Design the back of a tabletop robot's head. Datum: the middle of the face, which leans back 15 degrees; depths run square to the face.

- Front rim: meets the shell at a depth of 30 mm in an oval of 240 x 194 mm, with a tongue 2 mm long set 1.3 mm in. Its four bosses for 2.6 mm screws end at a depth of 24 mm, at x ±76, y ±62.
- Neck: the head stands on a level floor 102 mm below the datum. The spindle's axis is 50 mm behind the datum. A 48 mm flange lies on the floor inside, a 28 mm shoulder and a lug 4 mm wide, reaching back to 21.5 mm, pass through, and four screws sit on a 27 mm square.
- Cable loops inside reach a depth of 122 mm.
- Touch foils inside crown and cheeks must feel a hand.
- Electronics inside give off most of 4 W.
- Load: 50 N on the crown; the robot is also lifted by its head.
- 20,000 a year.

The foils need a thin wall that isn't metal, and the shape is a deep dome, so it is one ABS moulding with a 2.4 mm wall. The double curve carries a hand's weight better than flat panels would; the 50 N still needs a test.

The dome ends 145 mm behind the face, which leaves room for the cable loops. A rebate at the seam takes the rim's tongue with 0.25 mm of play. Four tubes run forward from the back to the rim's bosses. Their 6.6 mm wells sink the screw heads, and each screw clamps a 2 mm seat.

All lifting goes through the flat floor. Two ribs, 6 mm high, stand 27 mm either side of the neck, just outside the flange, and stiffen it. The holes for spindle, lug and screws run parallel to the face, so that one slide in the mould forms them all.

Nine slots of 26 x 2.2 mm in the back let little warm air out: they end some 130 mm below the crown, and the warm air gathers above them. The wall has to shed the heat. Over about 0.08 m², at some 3 W/m²K from the air inside to the room, 4 W makes the air inside about 17 K warmer than the room. Whether the electronics bear that needs a run at full load; if they don't, a second set of slots must go in high in the back, so that air enters below and leaves above.

The part in CadQuery (millimetres):

```python
"""Head shell. Its origin is the middle of the face, with x across, y up the face and z out of it, so that depths are negative z.

FACE_AT and HEAD_FLOOR alone are measured upright from the table, under the neck's axis."""

import math
import cadquery as cq

WALL = 2.4  # of the shell and its floor
PLATE = 2  # seats under the screw heads
TUBE_WALL = 1.4
DRAFT = 0.6
WELL_DRAFT = 1
LEAN = 1.5  # draft of the shells at their seams
TONGUE, TONGUE_IN, TONGUE_PLAY = 2, 1.3, 0.25  # lap at a seam: length, depth under the skin, play
CLEAR = 2.9
ROOT_R = 0.8
FACE_AT, FACE_TILT = (0, -50, 217), 15
HEAD_FULL = 2.35  # exponent of its oval sections
HEAD_A, HEAD_B = 120, 97
HEAD_SEAM = 30
HEAD_DEEP = 145
BACK_CURVE = 2.7
HEAD_FLOOR = 115  # height of the flat floor's underside over the table
HEAD_SCREWS = [(x, y) for x in (-76, 76) for y in (-62, 62)]
HEAD_BOSS, HEAD_WELL = 24, 6.6  # depth of the rim's bosses, width of the wells
FLOOR_RIB_X, FLOOR_RIB_H, FLOOR_RIB_FROM = 27, 6, 45  # ribs beside the spindle's flange
VENT_AT, VENT, VENT_PITCH, VENTS = (0, -22), (26, 2.2), 6, 9
FLANGE_SCREWS = [(x, y) for x in (-13.5, 13.5) for y in (-13.5, 13.5)]
SHOULDER_D = 28
STOP_W = 4
STOP_R = 21.5


def tan(degrees):
    return math.tan(math.radians(degrees))


def sin(degrees):
    return math.sin(math.radians(degrees))


def cos(degrees):
    return math.cos(math.radians(degrees))


FACE = cq.Plane(FACE_AT, (1, 0, 0), (0, -cos(FACE_TILT), sin(FACE_TILT)))


def posts(d, root, tip):
    """Drafted round posts at the head's screws, d wide at the tip."""
    height = tip - root
    post = cq.Solid.makeCone(d / 2 + height * tan(WELL_DRAFT), d / 2, height).rotate(
        cq.Vector(0, 0, 0), cq.Vector(0, 0, 1), 20
    )
    return (
        cq.Workplane("XY", origin=(0, 0, root))
        .pushPoints(HEAD_SCREWS)
        .eachpoint(lambda place: post.moved(place), True)
    )


def steps(start, end, count):
    return [start + (end - start) * k / count for k in range(count + 1)]


def oval_point(a, b, full, angle):
    reach = (abs(cos(angle)) ** full + abs(sin(angle)) ** full) ** (-1 / full)
    return a * reach * cos(angle), b * reach * sin(angle)


def oval(a, b, full, z=0):
    points = [cq.Vector(*oval_point(a, b, full, angle), z) for angle in steps(-90, 270, 32)[:-1]]
    return cq.Wire.assembleEdges([cq.Edge.makeSpline(points, periodic=True, parameters=list(range(33)))])


def back_row(angle, inset=0):
    """Depth, half width and half height of the back of the head, from the seam (0) to the pole (90)."""
    size, depth = oval_point(1, HEAD_DEEP - HEAD_SEAM - inset, BACK_CURVE, angle)
    return HEAD_SEAM + depth, *((half - inset - depth * tan(LEAN)) * size for half in (HEAD_A, HEAD_B))


def head_floor(inset=0):
    origin = FACE.toLocalCoords(cq.Vector(0, 0, HEAD_FLOOR + inset))
    return cq.Plane(origin, (1, 0, 0), (0, cos(FACE_TILT), sin(FACE_TILT)))


def under_floor(inset=0):
    """Everything below the floor's plane."""
    return cq.Workplane(head_floor(inset)).rect(400, 400).extrude(-200)


def back_body(inset=0):
    rows = [back_row(angle, inset) for angle in steps(-1 - inset / 4, 84, 16)]
    body = cq.Solid.makeLoft([oval(a, b, HEAD_FULL, -d) for d, a, b in rows])
    return cq.Workplane(obj=body).cut(under_floor(inset))


def neck_holes():
    """The spindle's hole with the notch for its lug, and four screw holes. They run with the face, the way the mould's slide draws"""
    notch = STOP_R + 0.2
    return (
        cq.Workplane(cq.Plane(head_floor(WALL / 2).origin, (1, 0, 0), (0, 1, 0)))
        .circle(SHOULDER_D / 2 + 0.15)
        .extrude(3 * WALL, both=True)
        .moveTo(0, notch / 2)
        .rect(STOP_W + 0.4, notch)
        .extrude(3 * WALL, both=True)
        .pushPoints([(x, y * cos(FACE_TILT)) for x, y in FLANGE_SCREWS])
        .circle(CLEAR / 2 + 0.2)
        .extrude(3 * WALL, both=True)
    )


def is_tube_root(edge):
    """Whether the edge is where a screw tube meets the back."""
    middle = edge.Center()
    return (
        edge.geomType() != "LINE"
        and middle.z < -HEAD_SEAM - 5
        and any(math.hypot(middle.x - x, middle.y - y) < 8 for x, y in HEAD_SCREWS)
    )


def is_rib_root(edge):
    """Whether the edge is where the flank of a rib meets the floor or the back."""
    middle = edge.Center()
    if abs(abs(middle.x) - FLOOR_RIB_X) > 2 or edge.Length() <= FLOOR_RIB_H:
        return False
    return edge.geomType() != "LINE" or abs(head_floor(WALL).toLocalCoords(middle).z) < 0.01


mid_wall = back_body(WALL / 2)

tube = HEAD_WELL + 2 * TUBE_WALL
tubes = mid_wall.intersect(
    posts(tube + 2 * (HEAD_SEAM + 5 - HEAD_BOSS) * tan(WELL_DRAFT), -HEAD_DEEP, -HEAD_SEAM - 5)
).union(posts(tube, -HEAD_SEAM - 5, -HEAD_BOSS))

rib_length = HEAD_DEEP - FLOOR_RIB_FROM
grown = rib_length * tan(DRAFT)
rib_blocks = (
    cq.Workplane("XY", origin=(0, 0, -HEAD_DEEP))
    .pushPoints([(side * FLOOR_RIB_X, -HEAD_B + 15) for side in (-1, 1)])
    .rect(1 + 2 * grown, 40 + 2 * grown)
    .extrude(rib_length, taper=DRAFT)
)
ribs = mid_wall.intersect(rib_blocks).intersect(under_floor(WALL + FLOOR_RIB_H))

shell = (
    back_body()
    .cut(back_body(WALL))
    .cut(cq.Workplane("XY", origin=(0, 0, -HEAD_SEAM)).rect(400, 400).extrude(50))
)
rebate = TONGUE_IN - TONGUE_PLAY
shell = shell.cut(
    cq.Workplane("XY")
    .add(oval(HEAD_A - rebate, HEAD_B - rebate, HEAD_FULL, -HEAD_SEAM))
    .toPending()
    .extrude(-(TONGUE + TONGUE_PLAY))
)
shell = shell.union(tubes)
shell = shell.edges().filter(is_tube_root).fillet(ROOT_R)
shell = shell.union(ribs)
shell = shell.edges().filter(is_rib_root).fillet(ROOT_R)
shell = shell.cut(posts(HEAD_WELL, -HEAD_DEEP, -HEAD_BOSS - PLATE))
shell = shell.cut(
    cq.Workplane("XY", origin=(0, 0, -HEAD_BOSS - PLATE))
    .pushPoints(HEAD_SCREWS)
    .circle(CLEAR / 2)
    .extrude(PLATE)
)
vents = (
    cq.Workplane("XY", origin=(*VENT_AT, -HEAD_DEEP))
    .rarray(VENT_PITCH, 1, VENTS, 1)
    .slot2D(*VENT, 90)
    .extrude(12)
)
shell = shell.cut(vents).cut(neck_holes())

result = shell
```
